This plate is the front of a boat's eight-circuit switch panel and carries everything else. Datum: plate centre, x right, y up.

- Eight columns at x = ±15, ±41, ±67 and ±93 mm.
- Switches at y = −16 need openings of 21.1 x 36.8 mm, within 0.15 mm. Their catches grip 3.0 to 3.15 mm of plate.
- Breakers at y = 21.5 have 9.525 mm threaded bushings with a flat 4 mm right of the axis, which must stop them turning. Their standard hole is 9.7 mm.
- Screws of 4.2 mm at x = 0 and ±108, y = ±43.5.
- The console supports the plate outside a centred opening of 211 x 76 mm.
- Outline at most 265 x 120 mm.
- 100 N on any switch; salt spray and sun; low mass.
- 10,000 a year.

Salt, sun and low mass point to aluminium, here 5052-H32, 3 mm thick to suit the switch catches. At 10,000 a year one stroke of a die pierces and blanks it; it is then tumbled and powder coated.

The outline is 237 x 108 mm with 6.5 mm corners, which leaves 8.1 mm of metal outside each screw hole. Between neighbouring switch openings stands a web of 4.9 mm, above the 1.5 thicknesses that I want for clean piercing. If two such webs alone carried 100 N across 76 mm, they would see 1,900 N·mm / 14.7 mm³ = 129 MPa, under the yield of about 190.

The coat adds about 0.06 mm a face. The breaker holes are therefore pierced at 9.8 mm, with the flat at 4.3 mm, and finish close to 9.7 and 4.24. Screw holes of 4.8 mm give the 4.2 mm screws some play.

The model, in FreeCAD:

```python
"""Faceplate."""

import FreeCAD as App
import Part
from FreeCAD import Vector

PLATE_W, PLATE_H, PLATE_R = 237, 108, 6.5
PLATE_T = 3
PITCH, MIDDLE = 26, 30
COLUMNS = sorted(side * (MIDDLE / 2 + k * PITCH) for side in (-1, 1) for k in range(4))
BREAKER_Y = 21.5
SWITCH_Y = -16
SCREW_X, SCREW_Y = 108, 43.5
SCREW_HOLE = 4.8
SCREWS = [(x, y) for y in (SCREW_Y, -SCREW_Y) for x in (-SCREW_X, 0, SCREW_X)]
CUTOUT_W, CUTOUT_L, CUTOUT_R = 21.1, 36.8, 0.5  # standard 0.830 x 1.450 in cut-out for full-size rockers
NECK_HOLE, NECK_HOLE_FLAT = 9.8, 4.3  # once coated, the standard 9.7 D-hole for a 3/8 in bushing


def rounded_block(width, length, radius):
    block = Part.makeBox(width, length, PLATE_T, Vector(-width / 2, -length / 2, -PLATE_T))
    upright = [e for e in block.Edges if e.BoundBox.ZLength > PLATE_T / 2]
    return block.makeFillet(radius, upright)


d_hole = Part.makeCylinder(NECK_HOLE / 2, PLATE_T, Vector(0, 0, -PLATE_T)).cut(
    Part.makeBox(NECK_HOLE, NECK_HOLE, PLATE_T, Vector(NECK_HOLE_FLAT, -NECK_HOLE / 2, -PLATE_T))
)
cutout = rounded_block(CUTOUT_W, CUTOUT_L, CUTOUT_R)

holes = [Part.makeCylinder(SCREW_HOLE / 2, PLATE_T, Vector(x, y, -PLATE_T)) for x, y in SCREWS]
for x in COLUMNS:
    holes.append(cutout.translated(Vector(x, SWITCH_Y, 0)))
    holes.append(d_hole.translated(Vector(x, BREAKER_Y, 0)))

plate = rounded_block(PLATE_W, PLATE_H, PLATE_R).cut(holes)

result = plate
Part.show(result)
```
